This is the floor of a fan-less transformer cabinet: it lets in the cooling air through some 0.14 m², yet passes no 12.5 mm ball, and it ties the four walls together at the bottom. From its centre, as depth and width, it bolts to two feet at (±285, ±505) mm with M10 and, through four 70 mm square rubber mounts, at (±150, ±475) with M12, plus M8 earthing bolts at (-232, 475), (232, 475) and (342, 475); the feet support it from 445 mm outward, and in a shock each mount presses with 600 × 9.81 × 2 / 4 = 2.9 kN. The walls' inner faces stand at ±368 mm in depth and ±528 mm in width, with M6 screws 22 mm above the pan's underside, at ±106 and ±318 mm along the sides and ±162 and ±486 mm along front and rear; 400 are made a year.

Air area, finger safety and four walls to screw on all come from one sheet of 2 mm DC01, punched, bent up at the edges and powder-coated.

- **Slots.** There are 296, each 50 × 10 mm with round ends: 296 × 478 mm² = 0.14 m². At 10 mm wide they stop the 12.5 mm ball. All are one size, so one punch can make them.
- **Slots only between the feet.** They end 401 mm from the centre, 44 mm short of the feet, where air can reach them.
- **Thin sheet is enough.** The mounts stand almost wholly over the feet, so their load hardly bends the slotted middle.
- **Rims 38 mm high.** They stiffen the edges and hold sixteen clinch nuts in 8.7 mm holes, so no wall needs a loose nut. The rims stop short of the corners, so that they fold without tearing and need no weld.
- **Bare earth faces.** Powder coat insulates, and under the earthing joints it could leave the core's frame live in a fault. So the top face is masked before coating under the earth strap, from (-256, 448) to (-213, 502) mm, and under the earth bar, from (217, 460) to (357, 490) mm. Both areas reach at least 2 mm beyond strap and bar, which can shift by 1 mm on their bolts. A film of contact grease, put on at assembly, keeps the bare steel from rusting.

CAD program (CadQuery, mm):

```python
"""Floor pan."""

import cadquery as cq

DEPTH = 736
COVER_WIDTH = 1067
SHEET = 2
RELIEF = 1
COVER_PLAY = 1.5
WIDTH = COVER_WIDTH - 2 * (SHEET + COVER_PLAY)
FOOT_HEIGHT = 76
PAN_RIM = 38
PAN_BOLT_X, PAN_BOLT_Y = 285, 505
VENT_LENGTH, VENT_WIDTH, VENT_PITCH = 50, 10, (64, 22)
PAN_VENT_X, PAN_VENTS = 160, (4, 37)  # middle of each field; its columns and rows
CLINCH_HOLE = 8.7
SIDE_SCREW_XS = [212 * (k - 1.5) for k in range(4)]
SILL_SCREW_YS = [324 * (k - 1.5) for k in range(4)]
SILL_SCREW_Z = 98
PAD_X = 150
PAD_Y = 475
EARTH_BOLT_XS = (232, 342)
CLEAR = {8: 9, 10: 11, 12: 13.5}
BOTH = (-1, 1)
STRAP_PAN_X = -EARTH_BOLT_XS[0]
FOOT_BOLTS = [(s * x, y, size) for s in BOTH for x, y, size in ((PAN_BOLT_X, PAN_BOLT_Y, 10), (PAD_X, PAD_Y, 12))]
EARTH_BOLTS = [(x, PAD_Y, 8) for x in (STRAP_PAN_X, *EARTH_BOLT_XS)]  # the top face round them is masked from powder


def folded(plane, across, rim, thickness, radius):
    """Section of a sheet with two rims bent up, from its outer width and its inside radius."""
    half = across / 2
    inner = half - thickness
    bend = radius + thickness
    return (
        cq.Workplane(plane)
        .moveTo(-half, rim)
        .lineTo(-half, bend)
        .tangentArcPoint((-half + bend, 0), relative=False)
        .lineTo(half - bend, 0)
        .tangentArcPoint((half, bend), relative=False)
        .lineTo(half, rim)
        .lineTo(inner, rim)
        .lineTo(inner, bend)
        .tangentArcPoint((half - bend, thickness), relative=False)
        .lineTo(-half + bend, thickness)
        .tangentArcPoint((-inner, bend), relative=False)
        .lineTo(-inner, rim)
        .close()
    )


def tray(length, width, rim):
    """A sheet with four rims bent up and relieved corners; its outer face lies on z = 0."""
    sides = folded("XZ", length, rim, SHEET, SHEET).extrude(width / 2 - 2 * SHEET - RELIEF, both=True)
    ends = folded("YZ", width, rim, SHEET, SHEET).extrude(length / 2 - 2 * SHEET - RELIEF, both=True)
    return sides.union(ends)


part = tray(DEPTH, WIDTH - 2 * SHEET, PAN_RIM)

for s in BOTH:
    vents = (
        cq.Workplane("XY")
        .center(s * PAN_VENT_X, 0)
        .rarray(*VENT_PITCH, *PAN_VENTS)
        .slot2D(VENT_LENGTH, VENT_WIDTH)
        .extrude(SHEET)
    )
    part = part.cut(vents)

bolts = cq.Workplane("XY")
for x, y, size in [(x, s * y, size) for x, y, size in FOOT_BOLTS for s in BOTH] + EARTH_BOLTS:
    bolts = bolts.moveTo(x, y).circle(CLEAR[size] / 2)
part = part.cut(bolts.extrude(SHEET))

for plane, spots in (("XZ", SIDE_SCREW_XS), ("YZ", SILL_SCREW_YS)):
    screws = (
        cq.Workplane(plane)
        .pushPoints([(u, SILL_SCREW_Z - FOOT_HEIGHT) for u in spots])
        .circle(CLINCH_HOLE / 2)
        .extrude(WIDTH, both=True)
    )
    part = part.cut(screws)

result = part
```
